The round cable room in a welding robot's base is open underneath. This part closes it, so that dust stays out and the harness can't drop onto the stand.

Measured from the room's centre and up from the foot's underside:
- The foot has a recess 348 mm across and 5 mm deep. Its ledge runs inward to 316 mm.
- Six M4 threads, 8 mm deep, lie in the ledge on a 334 mm circle, the first at 30° from the rear.
- The foot stands flat on a steel plate, so nothing may project below the recess.
- Grease or water that leaks onto the deck above falls through four 8 mm holes on a 260 mm circle, at 45° to the axes, and must run out.
- It carries only its own weight and a resting cable.
- 400 a year.

Depth decides the thickness. An M4 button head is 2.2 mm high, so with a 2 mm sheet the stack is 4.2 mm and stays 0.8 mm inside the recess. A 3 mm sheet would put the heads 0.2 mm proud, and the foot would rock on them.

The part is a flat disc, laser cut from S235 and powder coated. At 346 mm it has 1 mm of play all round in the recess and rests 15 mm wide on the ledge. The six screw holes are 4.8 mm, because threads spread over a 334 mm circle need more play than a close pattern. That leaves 3.6 mm of metal outside each hole.

Four 8 mm weep holes lie straight under those in the deck, so a leak drips through onto the stand, instead of filling the cable room. It doesn't yet run out from there: the foot closes the 3 mm gap under the cover all round, and but for what seeps out under the foot, a leak of more than 0.28 litre would back up into the room. The base's designer is therefore asked for a groove 8 mm wide and 3 mm deep, milled in the foot's underside from the recess straight out to one side. The foot's side lies 192 mm from the room's centre, so the groove is only 18 mm long. It starts at the level of the plate, so a leak runs out beside the foot, where it is seen, before it rises to the cover. A drain hole in the plate would do too, but the plate is the user's, and may be closed underneath. With so little to carry, the sheet needs no ribs or bent rim.

CAD program (OpenSCAD, mm):

```openscad
// Bottom cover. z = 0 is its lower face, 3 mm above the foot's underside; x points to the rear.

$fn = 96;

COARSE_4 = 4.8;  // ISO 273, for holes that lie far apart

WEEP_HOLE_D = 8;
WEEP_CIRCLE_D = 260;
BOTTOM_RECESS_D = 348;
BOTTOM_SCREW_CIRCLE_D = 334;
BOTTOM_T = 2;

eps = 0.1;

module bolt_circle(d, count, start = 0) {
    for (k = [0 : count - 1])
        rotate([0, 0, start + 360 * k / count])
            translate([d / 2, 0, 0])
                children();
}

module hole(d, depth) {
    translate([0, 0, -eps])
        cylinder(d = d, h = depth + 2 * eps);
}

difference() {
    cylinder(d = BOTTOM_RECESS_D - 2, h = BOTTOM_T, $fn = 360);
    bolt_circle(BOTTOM_SCREW_CIRCLE_D, 6, 30) hole(COARSE_4, BOTTOM_T);
    bolt_circle(WEEP_CIRCLE_D, 4, 45) hole(WEEP_HOLE_D, BOTTOM_T);
}
```
